A holding brake clamps a disc that turns with the shaft of a motor. The disc must hold 6.4 N m at standstill.

- It is clamped between two flat steel plates by 327 N. One plate is 84 mm outside with a 46 mm bore, the other 84 mm with a 32.5 mm bore.
- With the brake released the plates stand 4.2 mm apart, and 0.2 mm of that must be free.
- Three posts join the plates. Their inner edges lie 36 mm from the axis.
- It slides on a steel hub with 16 tapered teeth: 3.0 mm wide at 13.5 mm radius, 2.0 mm wide at 15.5 mm. Play in turning may be 1 degree at most.
- The hub enters from one side when the motor is put together.
- Up to 6,000 rpm with the brake released; dry; 10,000 a year.

Torque comes from radius, so the lining goes as far out as the posts allow. The outside is 71 mm, 0.5 mm short of them. Only a ring from 60 to 71 mm bears; inside it both faces step back 0.4 mm, which keeps the mean radius at 32.75 mm. Two faces under 327 N hold 6.4 N m at a friction of 0.30. That only just meets the need, so the lining compound must have a static friction of 0.35 or more, which gives 7.5 N m.

I press the whole disc hot from resin-bonded lining compound. A steel carrier with bonded rings would add two glue joints within 4 mm. Pressing also forms the toothed bore. The faces are then turned to 4.0 mm, because this thickness sets the free gap.

The teeth have 0.08 mm of play on each flank, which is 0.63 degrees at their mean radius, and 0.15 mm at root and tip. A cone at one side of the bore leads the hub in.

CAD program (CadQuery, mm):

```python
"""Friction disc. Only the outer ring bears, on both sides."""

import math

import cadquery as cq

DISC_T = 4
DISC_D, LINING_BORE, DISC_WEB = 71, 60, 3.2
SPLINES, SPLINE_R, SPLINE_W, SPLINE_PLAY = 16, (13.5, 15.5), (3.0, 2.0), (0.15, 0.08)  # root and tip; play at the tips and on each flank


def half_section(points):
    """An outline through (r, z), to be revolved about Z."""
    return cq.Workplane("XZ").polyline(points).close()


def bored(contour):
    """What a boring bar takes out along a contour."""
    return half_section([(0, contour[0][1]), *contour, (0, contour[-1][1])]).revolve(360, (0, 0, 0), (0, 1, 0))


def spline(radial=0, flank=0):
    taper = (SPLINE_W[0] - SPLINE_W[1]) / 2 / (SPLINE_R[1] - SPLINE_R[0])
    root, tip = [(r + radial, w / 2 - radial * taper + flank) for r, w in zip(SPLINE_R, SPLINE_W)]
    points = []
    for k in range(SPLINES):
        a = 2 * math.pi / SPLINES * k
        for x, y in ((root[0], -root[1]), (tip[0], -tip[1]), tip, root):
            points.append((x * math.cos(a) - y * math.sin(a), x * math.sin(a) + y * math.cos(a)))
    return cq.Workplane("XY").polyline(points).close().extrude(DISC_T).edges("|Z").fillet(0.3)


r, lining, step = DISC_D / 2, LINING_BORE / 2, (DISC_T - DISC_WEB) / 2
result = (
    half_section([(0, step), (lining - 1, step), (lining, 0), (r - 0.1, 0), (r, DISC_T / 2), (r - 0.1, DISC_T), (lining, DISC_T),
                  (lining - 1, DISC_T - step), (0, DISC_T - step)])
    .revolve(360, (0, 0, 0), (0, 1, 0))
    .cut(spline(*SPLINE_PLAY))
    .cut(bored([(SPLINE_R[1] + 0.6, step), (SPLINE_R[0], step + 0.8)]))  # leads the hub in
)
```
